- Holds a pair of 18650 cells under a metal plate in a satellite, keeps their heat in and their live ends off metal. 4 a year.
- Datum: the plate's underside, z 0, and the pair's middle, mm.
- Cells: sleeved, 18.4 × 65, along y, axes at x ±9.5, z -9.5. Allow 18.6 diameter.
- Rubber pads press each cell upward with about 45 N, at y ±20.
- A welded strap, 25 × 6 × 0.2, joins the cells at each end; leads leave it within 2.1 of the middle.
- Plate: 2.5 thick, with 3.2 holes at (0, ±20).
- Metal posts begin at y ±35. Sideways there is room to x ±19.
- It must stop the cells endways at 20 g, 9 N each.
- Vacuum; the cells are heated to stay above freezing.

Heat and insulation decide this part: it should touch plate and cells only where the pads press. PA12 insulates both ways, and sintering gives the curved seats without a mould.

Two saddles, 8 wide, sit at y ±20, straight above the pads, so the 45 N goes through them without bending the tray. Their troughs have a radius of 9.3. Under the plate such a trough would leave only 0.2 of nylon, so a slot 8 wide removes that skin and the thinnest part left is 1.1. In the slot only the sleeve insulates the cell's can, its minus pole, from the plate 0.2 above, so no cell with a nicked sleeve may go in.

Spars join the saddles and stay 0.5 clear of plate and cells. A 3 mm peg on each saddle locates the tray, and the saddles are bonded to the plate.

End walls 1.8 thick stand 65.8 apart, which leaves 0.2 beyond each strap. They stop the cells and cover the straps toward the posts, 0.3 away. A slot 5 wide, open at the bottom, lets the leads out.

CAD program (CadQuery, mm):

```python
"""Cell tray. Holds a pair of cells off the plate, stops them endways and covers their straps. Its back lies at z = 0."""

import cadquery as cq

LEAD_IN = 0.3  # chamfer of pins' ends and bores' mouths
CRADLE_FLOOR = 2.5  # the plate's thickness
BATTERY_L = 65
BATTERY_X = (-34.5, -15.5, 15.5, 34.5)
BATTERY_DROP = 12  # from the plate's upper face to the cells' axes
TROUGH_R = 9.3  # for the largest 18650 cell, IEC 61960
SADDLE_Y, SADDLE_W, SADDLE_H, SADDLE_SLOT = 20, 8, 4.5, 8
PAIR_X = sum(BATTERY_X[2:]) / 2
STRAP_T = 0.2
TRAY_W, TRAY_PLAY, TRAY_GAP, TRAY_SLOT = 37.6, 0.2, 0.5, 12
TRAY_END_T, TRAY_END_BELOW = 1.8, 5  # its end walls reach below the straps
TRAY_LEAD_W, TRAY_LEAD_ABOVE = 5, 2
PEG_D = 3
PEG_L = 2.3

axis_z, inside = CRADLE_FLOOR - BATTERY_DROP, BATTERY_L + 2 * (STRAP_T + TRAY_PLAY)
cells = [(x - PAIR_X, axis_z) for x in BATTERY_X[2:]]


def troughs(radius, slot):
    """The room for both cells, with a slot above each."""
    bores = cq.Workplane("XZ").pushPoints(cells).cylinder(inside, radius)
    slots = cq.Workplane("XZ").pushPoints(cells).box(slot, BATTERY_DROP, inside, centered=(True, False, True))
    return bores.union(slots)


# Spars, clear of the plate and the cells
tray = (
    cq.Workplane("XY")
    .workplane(offset=-TRAY_GAP)
    .rect(TRAY_W, inside)
    .extrude(-(SADDLE_H - TRAY_GAP))
    .cut(troughs(TROUGH_R + TRAY_GAP, TRAY_SLOT))
)

# Saddles, with the pegs that locate it
saddles = cq.Workplane("XY").rarray(1, 2 * SADDLE_Y, 1, 2).rect(TRAY_W, SADDLE_W).extrude(-SADDLE_H)
pegs = cq.Workplane("XY").rarray(1, 2 * SADDLE_Y, 1, 2).circle(PEG_D / 2).extrude(PEG_L)
tray = (
    tray.union(saddles)
    .union(pegs)
    .faces(">Z")
    .edges()
    .chamfer(LEAD_IN)
    .cut(troughs(TROUGH_R, SADDLE_SLOT))
)

# End walls, slotted for the leads
wall = (
    cq.Workplane("XZ", origin=(0, -inside / 2, 0))
    .polyline(
        [
            (-TRAY_W / 2, -TRAY_GAP),
            (-TRAY_W / 2, axis_z - TRAY_END_BELOW),
            (-TRAY_LEAD_W / 2, axis_z - TRAY_END_BELOW),
            (-TRAY_LEAD_W / 2, axis_z + TRAY_LEAD_ABOVE),
            (TRAY_LEAD_W / 2, axis_z + TRAY_LEAD_ABOVE),
            (TRAY_LEAD_W / 2, axis_z - TRAY_END_BELOW),
            (TRAY_W / 2, axis_z - TRAY_END_BELOW),
            (TRAY_W / 2, -TRAY_GAP),
        ]
    )
    .close()
    .extrude(TRAY_END_T)
)

result = tray.union(wall).union(wall.mirror("XZ"))
```
